- Holds and cools the stator of a 60,000 rpm spindle, and joins the bearing housing to the rear cap. 300 a year.
- Datum: bearing housing's rear face; y rearward, x across, z up from the shaft. Both neighbours are 75 mm rounds with flats at x ±32, z +33.5 and -22.5.
- Front joint: 41.94 mm spigot, 3 long; 3 mm dowel at (-28, 0); M4 threads at (±27.5, ±17.5); 8 mm water passages at (±25, 9); 6 mm spent-air passage at (25, 0); 8 mm supply-air passage at (25, -9), to be closed here. Round each 8 mm passage the bearing housing carries a face O-ring, 10 mm across, which needs a flat face here.
- Stator: 41.94 x 40 mm, glued in, from y = 10, end turns 6.5 mm, timing lug 4.9 wide and 5 long on top of its front end, reaching radius 22.5. Its socket, 4.4 x 10, reaches y = 67 at radius 15.1, 40 degrees above the horizontal on the +x side.
- Sensor board: 36 mm, front face at y = 64, M2 screws at x ±15.25.
- Rear cap: 36.94 mm spigot, 2 long; M3 screws at (0, 29.5), (±28, 0), (±15, -18.5); 7.5 mm pockets, 4.5 deep, at (±27.5, ±17.5) for the heads of the M4 bolts, which stand on this part's rear face.
- On top: two Rp 1/8 water ports, M16 and M12 cable glands, and inside an earth screw.
- Water at 3 bar; torque 0.4 N m peak. Length up to 100 mm.

Water must pass close to the stator without reaching the wiring. I turn and bore stainless 303 bar, which needs no coating, and mill the flats to match the neighbours.

Four 6 mm drillings at (±24, ±9) come from the rear. The lower two run beside the rear half of the stator, with 1.6 mm of wall to its 42 mm bore, and slanted links pass its front half. On the inlet side water enters the upper drilling by a slanted link, turns down near the rear, comes forward in the lower one and climbs by a second link to the front passage; the other side brings it back. Each link starts on a flat spot face, so the drill enters square. The drillings' rear ends are reamed for plugs, which lets the rear cap come off dry.

A 5 mm web ending at y = 64 seats the sensor board, and a curved window passes the stator's socket. A keyway 16 mm deep takes the lug. A slot in the front face leads spent air round the spigot. The 89 mm length leaves 25 mm behind the web for plugs, cores and the earth screw. Spot faces give both gland seals a whole seat.

CAD program (build123d, mm):

```python
"""Motor housing."""

from math import cos, radians, sin, tan
from typing import NamedTuple
from build123d import *

FRONT = (0, -1, 0)
REAR = (0, 1, 0)
DOWN = (0, 0, -1)
LEFT = (-1, 0, 0)
SIDES = (-1, 1)
EDGE = 0.3
MOUTH = 0.25
SLIP = 0.03
PRESS = 0.03
POINT_ANGLE, REAM_STOCK, BREAK_THROUGH = 118, 0.2, 0.5
THREADS = {  # major diameter, pitch, tap drill; R: ISO 7 pipe threads, cut parallel (Rp) in the ports
    "M2": (2, 0.4, 1.6), "M3": (3, 0.5, 2.5), "M4": (4, 0.7, 3.3), "M5": (5, 0.8, 4.2), "M6": (6, 1, 5),
    "M12x1": (12, 1, 11), "M12x1.5": (12, 1.5, 10.5), "M16x1.5": (16, 1.5, 14.5), "M19x0.75": (19, 0.75, 18.25),
    "R1/8": (9.73, 0.907, 8.6), "R1/4": (13.16, 1.337, 11.5),
}
COOLANT_PORT_L = 7.5
M4_CLEAR = 4.5
BODY_D, BODY_W, BODY_H, AXIS_H = 75, 64, 56.5, 22.5
SIDE_X, PAD_Z = BODY_W / 2, BODY_H - AXIS_H
PAD_H = 0.5
TOP_Z = PAD_Z - PAD_H
MOTOR_L = 89
DOWEL_D = 3
SEAT_D = 36
GALLERY_D, GALLERY_X, GALLERY_Z = 8, 25, 9
COOLANT_GALLERIES = [(side * GALLERY_X, GALLERY_Z) for side in SIDES]
REAR_DOWEL_AT = (-28, 0)
SIDE_PLUG_TAP = 5.5
EXHAUST_SLOT_X = 24
EXHAUST_SLOT_W = 5
EXHAUST_SLOT_DEPTH = 6
STATOR_D = 42
STACK_Y = 10
STACK_L = 40
KEY_W = 5
KEY_R = 22.5
KEY_L = 5
KEYWAY_L = STACK_Y + KEY_L + 1
PHASE_ANGLE = 40
PHASE_WINDOW_D = 8
PHASE_WINDOW_R = 14.2
PHASE_WINDOW_ARC = 32
CAVITY_D = 37
BOARD_WEB_D = 27
BOARD_WEB_Y = 59
BOARD_SEAT_Y = 64
TIE_BOLTS = [(x * 27.5, z * 17.5) for x in SIDES for z in SIDES]
COOLANT_PORT_X, COOLANT_PORT_Y, GLAND_X, GLAND_Y, GLAND_FLOOR_Z = 9.5, 49, 10, 69, 15
MOTOR_SPOT_D, MOTOR_SPOT_Z, SENSOR_SPOT_D, SENSOR_SPOT_Z = 22.5, 31.5, 16.5, 32.5  # spot faces give the glands' seals a whole seat
JACKET_D, JACKET_X, JACKET_UPPER_L, JACKET_LOWER_L, JACKET_PLUG_D, JACKET_PLUG_L = 6, 24, 44, 60, 6.5, 3.3
PORT_LINK_D, PORT_LINK_X, PORT_LINK_SLANT, PORT_LINK_L = 3.5, 7.4, 33, 30
FRONT_LINK_D, FRONT_LINK_Z, FRONT_LINK_SLANT, FRONT_LINK_L, STUB_DEPTH = 4, 10, 31, 38, 4
PORT_LINK_SPOT, FRONT_LINK_SPOT = (4.5, 12), (5, 6.5)  # diameter and depth of the spot faces on which the slanted drills start square
RISER_X, RISER_Y, RISER_Z, RISER_D, RISER_SEAT_D, RISER_SEAT_Z, M5_PLUG_L = 22, 83.5, 32, 4, 6, 27.5, 5
DRAIN_Y, DRAIN_Z = 67, 7.5
WIRE_POCKET_Y, WIRE_POCKET_W, WIRE_POCKET_Z, WIRE_POCKET_R, WIRE_HOLE_D, EARTH_Z = 78, 28, (8, 25), 4, 6, 21.3
BOARD_SCREW_X = 15.25
CAP_SCREWS = [(0, 29.5), (-28, 0), (28, 0), (-15, -18.5), (15, -18.5)]
GLAND_THREAD_L = 8


class Outline(NamedTuple):
    """A turned face: where it starts, then (diameter, end) for each step. Two diameters make a taper, 0 closes a bore."""

    start: float
    steps: list
    inside: bool = False
    edge: float = EDGE

    def corners(self):
        """(diameter, station) from start to end, with a chamfer on every outer corner."""
        way = -1 if self.inside else 1
        sizes = [d if isinstance(d, tuple) else (d, d) for d, _ in self.steps]
        stations = [self.start, *(end for _, end in self.steps)]
        points = []
        for i, (first, last) in enumerate(sizes):
            rise = way * (first - sizes[i - 1][1]) / 2 if i else self.edge
            fall = way * (last - sizes[i + 1][0]) / 2 if i + 1 < len(sizes) else self.edge
            rise, fall = (min(step, self.edge) if step > 0.1 and first else 0 for step in (rise, fall))
            y0, y1 = stations[i], stations[i + 1]
            for d, y in ((first - 2 * way * rise, y0), (first, y0 + rise), (last, y1 - fall), (last - 2 * way * fall, y1)):
                if (point := (round(d, 3), round(y, 3))) not in points[-1:]:
                    points.append(point)
        return points


class Drilling(NamedTuple):
    """A hole: mouth, direction, drill, depth at full size, and the reamer or tap that finishes it."""

    at: tuple
    along: tuple
    d: float
    depth: float
    flat: bool = False
    finish_d: float = 0
    finish_depth: float = 0
    pitch: float = 0


def drilled(at, along, d, depth):
    return Drilling(at, along, d, depth)


def counterbored(at, along, d, depth):
    return Drilling(at, along, d, depth, flat=True)


def reamed(at, along, d, depth, beyond=1):
    return Drilling(at, along, round(d - REAM_STOCK, 1), depth + beyond, finish_d=d, finish_depth=depth)


def tapped(at, along, thread, length, depth=None):
    d, pitch, drill_d = THREADS[thread]
    return Drilling(at, along, drill_d, depth or length + 2 * pitch, finish_d=d, finish_depth=length, pitch=pitch)


def polar(radius, angle):
    return radius * cos(radians(angle)), radius * sin(radians(angle))


def station(place, y):
    return place[0], y, place[1]


JACKETS = [(x * JACKET_X, z * GALLERY_Z) for x in SIDES for z in SIDES]
MOTOR_BORE = Outline(0, [(STATOR_D, STACK_Y + STACK_L), (CAVITY_D, BOARD_WEB_Y), (BOARD_WEB_D, BOARD_SEAT_Y), (CAVITY_D, MOTOR_L)], True)
MOTOR_HOLES = [
    *[tapped((side * COOLANT_PORT_X, COOLANT_PORT_Y, TOP_Z), DOWN, "R1/8", COOLANT_PORT_L) for side in SIDES],
    counterbored((-GLAND_X, GLAND_Y, TOP_Z), DOWN, MOTOR_SPOT_D, TOP_Z - MOTOR_SPOT_Z),
    counterbored((GLAND_X, GLAND_Y, TOP_Z), DOWN, SENSOR_SPOT_D, TOP_Z - SENSOR_SPOT_Z),
    tapped((-GLAND_X, GLAND_Y, MOTOR_SPOT_Z), DOWN, "M16x1.5", GLAND_THREAD_L - 1, MOTOR_SPOT_Z - GLAND_FLOOR_Z),
    tapped((GLAND_X, GLAND_Y, SENSOR_SPOT_Z), DOWN, "M12x1.5", GLAND_THREAD_L - 0.5, SENSOR_SPOT_Z - GLAND_FLOOR_Z),
    *[counterbored((side * RISER_X, RISER_Y, RISER_Z + 1), DOWN, RISER_SEAT_D, RISER_Z + 1 - RISER_SEAT_Z) for side in SIDES],
    *[tapped((side * RISER_X, RISER_Y, RISER_SEAT_Z), DOWN, "M5", M5_PLUG_L + 1.5) for side in SIDES],
    tapped((SIDE_X, DRAIN_Y, DRAIN_Z), LEFT, "M4", SIDE_PLUG_TAP, SIDE_X - JACKET_X),
    *[counterbored(station(at, 0), REAR, GALLERY_D, STUB_DEPTH) for at in COOLANT_GALLERIES],
    reamed(station(REAR_DOWEL_AT, 0), REAR, DOWEL_D + SLIP, 4),
    *[reamed(station(at, MOTOR_L), FRONT, JACKET_PLUG_D - PRESS, JACKET_PLUG_L + 0.1) for at in JACKETS],
    *[tapped(station(at, MOTOR_L), FRONT, "M3", 6) for at in CAP_SCREWS],
    *[drilled((side * GLAND_X, WIRE_POCKET_Y, EARTH_Z), FRONT, WIRE_HOLE_D, 6) for side in SIDES],
    tapped((0, WIRE_POCKET_Y, EARTH_Z), FRONT, "M3", 6.5),
]
PORT_LINKS = [((side * PORT_LINK_X, COOLANT_PORT_Y, TOP_Z), station(polar(1, side * PORT_LINK_SLANT - 90), 0)) for side in SIDES]
FRONT_LINKS = [((side * (GALLERY_X + JACKET_X) / 2, 0, FRONT_LINK_Z), (0, *polar(1, -FRONT_LINK_SLANT))) for side in SIDES]
MOTOR_GALLERIES = [
    *[tapped((side * BOARD_SCREW_X, BOARD_SEAT_Y, 0), FRONT, "M2", BOARD_SEAT_Y - BOARD_WEB_Y + 1) for side in SIDES],
    *[drilled(station(at, y), way, M4_CLEAR, MOTOR_L / 2 + BREAK_THROUGH) for at in TIE_BOLTS for y, way in ((0, REAR), (MOTOR_L, FRONT))],
    *[drilled((x, MOTOR_L, z), FRONT, JACKET_D, JACKET_UPPER_L if z > 0 else JACKET_LOWER_L) for x, z in JACKETS],
    *[hole for link in PORT_LINKS for hole in (counterbored(*link, *PORT_LINK_SPOT), drilled(*link, PORT_LINK_D, PORT_LINK_L))],
    *[hole for link in FRONT_LINKS for hole in (counterbored(*link, *FRONT_LINK_SPOT), drilled(*link, FRONT_LINK_D, FRONT_LINK_L))],
    *[drilled((side * RISER_X, RISER_Y, RISER_SEAT_Z), DOWN, RISER_D, RISER_SEAT_Z + GALLERY_Z + 1) for side in SIDES],
]


def across(y):
    """The plane at a station; a sketch on it has x across and z up."""
    return Plane.XZ.offset(-y)


def half_section(outline, plane=Plane.XY):
    points = [(d / 2, y) for d, y in outline.corners() if d]
    with BuildSketch(plane) as section:
        Polygon((0, points[0][1]), *points, (0, points[-1][1]), align=None)
    return section.sketch


def body_section(y, top=TOP_Z):
    with BuildSketch(across(y)) as section:
        Circle(BODY_D / 2)
        with Locations((0, -AXIS_H)):
            Rectangle(BODY_W, AXIS_H + top, align=(Align.CENTER, Align.MIN), mode=Mode.INTERSECT)
    return section.sketch


def rim(part, y):
    """The outer edges of the end face at a station."""
    faces = [face for face in part.faces().filter_by(Plane.XZ) if abs(face.center().Y - y) < 1e-6]
    return max(faces, key=lambda face: face.area).outer_wire().edges()


def drill(holes):
    cutters = []
    for hole in holes:
        r = hole.d / 2
        points = [(r, hole.depth), (0, hole.depth + (0 if hole.flat else r / tan(radians(POINT_ANGLE / 2))))]
        if hole.finish_d:
            big = hole.finish_d / 2
            mouth = [(big + MOUTH, 0), (big, MOUTH), (big, hole.finish_depth)]
            points = mouth + ([(r, hole.finish_depth), *points] if hole.finish_depth < hole.depth else points)
        else:
            points = [(r, 0), *points]
        plane = Plane(hole.at, z_dir=hole.along)
        section = Face(Wire.make_polygon([plane.from_local_coords((x, 0, z)) for x, z in [(0, 0), *points]]))
        cutters.append(Solid.revolve(section, 360, Axis(hole.at, hole.along)))
    add(cutters, mode=Mode.SUBTRACT)


with BuildPart() as housing:
    extrude(body_section(0), MOTOR_L, dir=REAR)
    chamfer(rim(housing.part, 0) + rim(housing.part, MOTOR_L), EDGE)
    revolve(half_section(MOTOR_BORE), Axis.Y, mode=Mode.SUBTRACT)
    # Spent air from the bearing housing passes round the spigot into the motor
    with BuildSketch(across(0)):
        SlotCenterPoint((SEAT_D / 2, 0), (EXHAUST_SLOT_X, 0), EXHAUST_SLOT_W)
    extrude(amount=EXHAUST_SLOT_DEPTH, dir=REAR, mode=Mode.SUBTRACT)
    # Keyway for the stator's lug, and the window for its socket
    with BuildSketch(across(0)):
        SlotCenterPoint((0, SEAT_D / 2), (0, KEY_R), KEY_W)
    extrude(amount=KEYWAY_L, dir=REAR, mode=Mode.SUBTRACT)
    with BuildSketch(across(BOARD_WEB_Y)):
        with BuildLine(mode=Mode.PRIVATE):
            arc = CenterArc((0, 0), PHASE_WINDOW_R, PHASE_ANGLE - PHASE_WINDOW_ARC / 2, PHASE_WINDOW_ARC)
        SlotArc(arc, PHASE_WINDOW_D)
    extrude(amount=BOARD_SEAT_Y - BOARD_WEB_Y, dir=REAR, mode=Mode.SUBTRACT)
    # Room for the leads and the earth screw
    with BuildSketch(across(WIRE_POCKET_Y)):
        with Locations((0, sum(WIRE_POCKET_Z) / 2)):
            RectangleRounded(WIRE_POCKET_W, WIRE_POCKET_Z[1] - WIRE_POCKET_Z[0], WIRE_POCKET_R)
    extrude(amount=MOTOR_L - WIRE_POCKET_Y, dir=REAR, mode=Mode.SUBTRACT)
    drill(MOTOR_HOLES)
    drill(MOTOR_GALLERIES)

result = housing.part
```
